The freewheel of a bicycle trainer has three spring-loaded pawls on its inner body, 120 degrees apart. They need teeth to push against, inside an aluminium hub. Depths are from the floor of the hub's bore, outward.

- Hub thread: M46 x 1, right-hand, from 1 to 9 mm; 45 mm bore below that. The piece may not pass 9 mm.
- Pawls: 4 mm wide, from 2.5 to 6.5 mm deep. Tips swing out to 42 mm diameter and push on a flank that lies along the radius; their rounding takes away the outermost 0.6 mm of contact.
- Pawl body: 38 mm across, turning inside with at least 0.3 mm clear all round.
- The body is pushed in from outside with its pawls sprung out, without tools.
- Drive turns clockwise, seen from outside, with up to 40 N m.
- Drive must be taken up within 15 degrees; coasting must slip freely the other way.
- 10,000 a year.

Thirty teeth give a step of 12 degrees. Thirty also divides by three, so all the pawls land at once and share the load: 40,000/(3 x 20.25) = 660 N each. Tooth tips lie on 39 mm and roots on 42 mm, so a rounded pawl bears on 0.9 x 4 mm, about 180 MPa. One flank is radial and drives; the other is a long ramp that folds the pawl when coasting.

The ring screws in by M46 x 1, and pedalling tightens it. A nose, 44.5 mm across and chamfered up to the thread, clears the unthreaded end of the bore.

Only about 1.3 mm of steel is left behind the roots. I use case-hardening 16MnCr5 with a 0.3 mm case at 58 HRC, which gives hard teeth over a tough core. The ring is turned and the teeth are broached right through before hardening.

At the outer end a 45 degree cone opens to 43.4 mm. It folds the pawls as the body is pushed in, and ends before their working width.

The model, in FreeCAD:

```python
"""Ratchet ring."""

from math import cos, radians, sin
import FreeCAD as App
import Part
from FreeCAD import Vector

RATCHET_D, RATCHET_W, RATCHET_NOSE_D, RATCHET_NOSE = 46, 9, 44.5, 2  # M46 x 1, which pedalling tightens
TEETH, TOOTH_ROOT, TOOTH_TIP, TOOTH_LEAD = 30, 42, 39, 2.2  # the lead-in folds the pawls
PAWL_REACH = 20


def polar(radius, angle):
    return Vector(radius * cos(radians(angle)), radius * sin(radians(angle)), 0)


def ratchet_teeth():
    """The ring's inner outline: each tooth has a radial flank that drives, and a ramp that the pawls ride over."""
    return [polar(d / 2, 90 - PAWL_REACH + k * 360 / TEETH) for k in range(TEETH) for d in (TOOTH_TIP, TOOTH_ROOT)]


# Half section, with 45 degree cones at the nose and at the lead-in
lead_r, lead_depth = TOOTH_TIP / 2 - 1, TOOTH_LEAD + 1
half = [
    Vector(0, 0, 0),
    Vector(RATCHET_NOSE_D / 2, 0, 0),
    Vector(RATCHET_NOSE_D / 2, 0, RATCHET_NOSE - (RATCHET_D - RATCHET_NOSE_D) / 2),
    Vector(RATCHET_D / 2, 0, RATCHET_NOSE),
    Vector(RATCHET_D / 2, 0, RATCHET_W),
    Vector(lead_r + lead_depth, 0, RATCHET_W),
    Vector(lead_r, 0, RATCHET_W - lead_depth),
    Vector(0, 0, RATCHET_W - lead_depth),
]

outline = ratchet_teeth()
teeth = Part.Face(Part.makePolygon(outline + outline[:1])).extrude(Vector(0, 0, RATCHET_W))

blank = Part.Face(Part.makePolygon(half + half[:1])).revolve(Vector(0, 0, 0), Vector(0, 0, 1), 360)
ratchet = blank.cut(teeth)

result = ratchet
Part.show(result)
```
